- What it is: a small decorative bee on the back of a corkscrew's head. It carries no load beyond a thumb's touch.
- Datum: x along the handle, y toward the back, z from the middle plane.
- Seat: the nose of a hardened spring, 2.7 mm thick, from x 106.4 to 118.8, with its top at y 19.55. At x 106.4 the spring steps up to the handle's back, with a 0.8 mm radius in the corner, so the top is flat only from x 107.2. Don't heat it above 250 °C.
- Beside the nose lie the head's side plates, with their tops at y 18.7, 8.1 mm wide over both.
- A lever turns about 113.5/15.7 and passes over the bee. Stay within 8.5 mm of that axis, and within 4.6 mm of the middle plane.
- Wine, water, polishing cloths.
- Needed: 3,000 a year.

A small relief with rounded forms is a natural investment casting, and stainless 304 polishes to match the head. All its shapes open upward, so the wax leaves its die without undercuts.

The body is 11.8 mm long, 6.4 mm wide and 2.6 mm high at its fullest, and slims to 5.8 by 2.2 mm at both ends. Its furthest point is about 8.2 mm from the lever's axis, so the lever passes. A round groove, 0.3 mm deep, parts the head from the wings.

Soldering to a flat top would let the bee slide and twist. A saddle milled along its underside, 2.8 mm wide and 0.8 mm deep, straddles the nose instead and leaves 0.05 mm for solder on each face. The underside then stands 0.1 mm above the side plates, so it touches only the spring. Tin-silver solder melts at about 221 °C, under the spring's limit.

The part in CadQuery (millimetres):

```python
"""Bee."""

import cadquery as cq

SLOT = 2.7  # the spring, ground
HEAD_TOP = 18.7
BEE = [(107.2, 5.8, 2.2), (112, 6.4, 2.6), (119, 5.8, 2.2)]  # x, width and height of its sections
BEE_Y, BEE_NECK, NECK_R, NECK_WIRE, NECK_DEPTH = HEAD_TOP + 0.1, 114.5, 4.2, 0.5, 0.3  # groove between head and wings
SADDLE, SOLDER = 0.8, 0.05  # it straddles the spring's nose


def arch(x, width, height):
    """Section of the bee."""
    return (
        cq.Workplane(cq.Plane(origin=(x, BEE_Y, 0), xDir=(0, 0, -1), normal=(1, 0, 0)))
        .bezier([(-width / 2, 0), (-width / 2, height * 4 / 3), (width / 2, height * 4 / 3), (width / 2, 0)])
        .close()
        .val()
    )


def bee_casting():
    casting = cq.Workplane(obj=cq.Solid.makeLoft([arch(*section) for section in BEE]))
    neck = cq.Solid.makeTorus(
        NECK_R,
        NECK_WIRE,
        cq.Vector(BEE_NECK, BEE_Y + BEE[1][2] - NECK_DEPTH + NECK_WIRE - NECK_R, 0),
        cq.Vector(1, 0, 0),
    )
    return casting.cut(cq.Workplane(obj=neck))


saddle = cq.Workplane("XY", origin=(BEE[1][0], BEE_Y, 0)).box(20, 2 * SADDLE, SLOT + 2 * SOLDER)
bee = bee_casting().cut(saddle)

result = bee
```
